- Covers the bolt ends on top of the fork that carries a drone's right front arm, where that fork meets the body.
- Datum: arm hinge centre on the fork's flat roof. "Out" is along the arm, "back" across it toward the tail.
- Roof: reaches 11 mm out, from 22 mm forward to 37 mm back. Behind it the body's wall bends 37 degrees in plan, at 11 in, 12 back on the roof and at 7 in, 4 forward 34 mm up. Forward of the bend it overhangs by 17 degrees.
- Under the cap: a bolt head 10.5 mm across and 3.3 mm high at 24 back; a nut and bolt end 11 mm high at 8 in, 10 forward; two ribs against the wall, 1 forward and 7 back, up to 27 mm high there and sloping down to the roof over 16 mm.
- Pilot holes in 3 mm high bosses on the body's wall for 2.9 mm screws, parallel to the arm, 20 mm up: 11 forward, 11.5 in; 17 back, 8.5 in.
- The body's cover starts 36 mm up.
- Some customers add an aerial with a 12 mm base here.
- Sun, spray, washing. 3,000 a year.

Nothing loads this cap, so the ribs and bolt ends set its shape and the sun sets its material. It is a thin ASA hood, moulded in one piece.

It draws along the arm, the same way as its two screws. The side toward the body stays open, and the mould's core copies the body's corner, so the edges follow the wall closely. Below it is open too. The hood is 31.5 mm high at the wall, which covers the ribs and stays under the cover's edge. From there it slopes down to 5 mm at its outer end, 10 mm out. Across the arm it spans 55.5 mm, just inside the roof's edges.

The roof skin is 2 mm. Each screw sits in a 6.4 mm well on a 1.5 mm floor, so the heads lie below the slope. A round flat, 13 mm across and 1 mm proud, marks the seat for the aerial. It stays undrilled, so machines without an aerial have no hole to seal. The flat lies 26.5 mm back and 5.5 mm out, past the rear screw. In the middle of the slope one of the body's ribs stands less than 3 mm behind the skin, too close for an aerial with a stud and nut. Here a 6 mm stud has 15 mm behind the skin, and a nut 10 mm across flats clears the screw's well, the hood's side and the bolt head below. An aerial that is stuck on fits too. The drone's rear arm passes in front of the seat when it is folded, so an aerial over 15 mm tall must tilt or come off first.

The part in FreeCAD (millimetres):

```python
"""Right corner cap, in the drone's coordinates: x toward the nose, y to its left, z up from the ground.

The brief's datum, the hinge centre on the fork's roof, lies at (226, -132.5, 486).
"""

import math
import FreeCAD as App
import Part
from FreeCAD import Vector

DRAFT = 0.6
SHUT_OFF = 4  # lean of an edge at which the halves of a mould shut on each other
WALL = 3
SKIN = 2.2
WALL_R = WALL / 2
SKIN_R = SKIN / 2
M3_CLEAR = 3.4
FRONT_ARM = ((226, 132.5, 464), 77)
FORK_H = 44
FORK_OUT = 11
FORK_SIDE = 37
HALF, FLOOR = 125, 442
TUB_X, TUB_RIM, TUB_KINK = 144, 520, 228
TUB_CHEEK, TUB_TIP, TUB_CHIN = (314, 72), (334, 0, 562), (280, 56, FLOOR)
WELL_D = 6.4
CAP_TOP, CAP_FLOOR, CAP_SCREW_Z, CAP_SCREWS = 517.5, 1.5, 506, [(-11, -10), (17, -7)]  # across the arm, seat along it
SIDES = (1, -1)
Z = Vector(0, 0, 1)


def tan(angle):
    return math.tan(math.radians(angle))


def polar(r, angle):
    return r * math.cos(math.radians(angle)), r * math.sin(math.radians(angle))


ARM_DIR = Vector(*polar(1, FRONT_ARM[1]), 0)


def peg(d, z0, z1, at, axis, draft=0):
    """A round boss or hole of diameter d at z0; it narrows toward z1 by the draft, or widens if it is negative."""
    axis = Vector(axis).normalize()
    base = Vector(*at) + axis * z0
    way = axis if z1 > z0 else axis * -1
    high = abs(z1 - z0)
    if draft:
        return Part.makeCone(d / 2, d / 2 - high * tan(draft), high, base, way)
    return Part.makeCylinder(d / 2, high, base, way)


def half_space(point, out):
    """A block large enough to take away all that lies beyond a plane."""
    block = Part.makeBox(4000, 4000, 4000, Vector(-2000, -2000, 0))
    block.Placement = App.Placement(point, App.Rotation(Z, out))
    return block


def faceted(facets, inside, wall=0, mirrored=True):
    """The body round a point that flat facets of three corners each enclose, less a wall."""
    inside = Vector(*inside)
    body = Part.makeBox(900, 900, 900, inside - Vector(450, 450, 450))
    seen = []
    for side in SIDES if mirrored else (1,):
        for corners in facets:
            a, b, c = [Vector(x, side * y, z) for x, y, z in corners]
            out = (b - a).cross(c - a).normalize()
            if out.dot(a - inside) < 0:
                out = out * -1
            if all((out - other).Length > 1e-6 for other in seen):
                seen.append(out)
                body = body.cut(half_space(a - out * wall, out)).Solids[0]
    return body


def lean(high):
    return high * tan(DRAFT)


def level(z):
    return (0, 0, z), (1, 0, z), (0, 1, z)


def upright(a, b):
    return (*a, 0), (*b, 0), (*a, 1)


def rim_z(x):
    return TUB_RIM + max(x - TUB_KINK, 0) * (TUB_TIP[2] - TUB_RIM) / (TUB_TIP[0] - TUB_KINK)


def tub_body(wall=0):
    kink, cheek = (TUB_KINK, HALF, TUB_RIM), (*TUB_CHEEK, rim_z(TUB_CHEEK[0]))
    corner, inward = (TUB_X, HALF, TUB_RIM), lean(TUB_RIM - FLOOR)
    return faceted([level(FLOOR), level(600), (kink, cheek, TUB_CHIN), (cheek, TUB_TIP, TUB_CHIN),
                    (kink, corner, (TUB_X, HALF - inward, FLOOR)),
                    ((TUB_X, 0, TUB_RIM), corner, (TUB_X + (inward if wall else 0), 0, FLOOR))], (220, 0, 500), wall)


def fork_spot(u, v, z):
    """A point given along the front arm and toward its fold, at height z."""
    x, y = FRONT_ARM[0][:2]
    return x + ARM_DIR.x * u - ARM_DIR.y * v, y + ARM_DIR.y * u + ARM_DIR.x * v, z


def corner_hood(wall=0, inset=0, spread=0.8, rise=DRAFT):
    """The hood's body; toward the tub each side spreads, and its floor rises outward."""
    at, z0, near, far = fork_spot, FLOOR + FORK_H, inset - 20.5, FORK_SIDE - 2 - inset
    a, b, floor = at(FORK_OUT - 1, near, z0 + 5), at(FORK_OUT - 1, far, z0 + 5), z0 - 4 * wall
    return faceted([(at(-30, 0, floor), at(-30, 9, floor), at(10, 0, floor + 40 * tan(rise))),
                    (a, b, at(-4, 0, CAP_TOP)),
                    (a, b, at(FORK_OUT - 0.8, 0, z0)),
                    (at(-4, 0, CAP_TOP), at(-4, 9, CAP_TOP), at(-30, 0, CAP_TOP + 1)),
                    upright(a[:2], at(-30, near - spread, 0)[:2]),
                    upright(b[:2], at(-30, far + spread, 0)[:2]),
                    upright(at(-50, 0, 0)[:2], at(-50, 9, 0)[:2])], at(-10, 5, 500), wall, False)


def cap_room():
    """The hollow of a corner cap. It is open below, where the core shuts off, so its sides and floor lean."""
    room = corner_hood(2, inset=0.7, spread=2.3, rise=SHUT_OFF)
    return room.makeFillet(SKIN_R, room.Edges)


def cap_relief():
    """Keeps a corner cap off the radius at the fork's root."""
    ledge = Vector(*fork_spot(-12, 0, FLOOR + FORK_H + WALL_R))
    return tub_body(-WALL_R - 0.3).cut(half_space(ledge, Z + ARM_DIR * tan(SHUT_OFF)))


def make_left_corner_cap():
    """The sloping hood over a front fork's pivot bolt, with a blanked seat for a positioning aerial."""
    slope = fork_spot(5.5, 26.5, 499.5)  # clear of the ribs, for a stud and nut
    cap = corner_hood().fuse(peg(16, -1, 1, slope, ARM_DIR * 26 + Z * 14, 35)).removeSplitter()
    screws = [fork_spot(u, v, CAP_SCREW_Z) for v, u in CAP_SCREWS]
    room = cap_room()
    for spot in screws:
        room = room.cut(peg(WELL_D + 3.2, -CAP_FLOOR, 30, spot, ARM_DIR, -1))
    cap = cap.cut(room)
    cap = cap.cut(tub_body())
    cap = cap.cut(cap_relief())
    for spot in screws:
        cap = cap.cut(peg(WELL_D, 0, 30, spot, ARM_DIR, -1))
        cap = cap.cut(peg(M3_CLEAR, 1, -CAP_FLOOR - 1, spot, ARM_DIR))
    return cap.removeSplitter()


result = make_left_corner_cap().mirror(Vector(0, 0, 0), Vector(0, 1, 0))
Part.show(result)
```
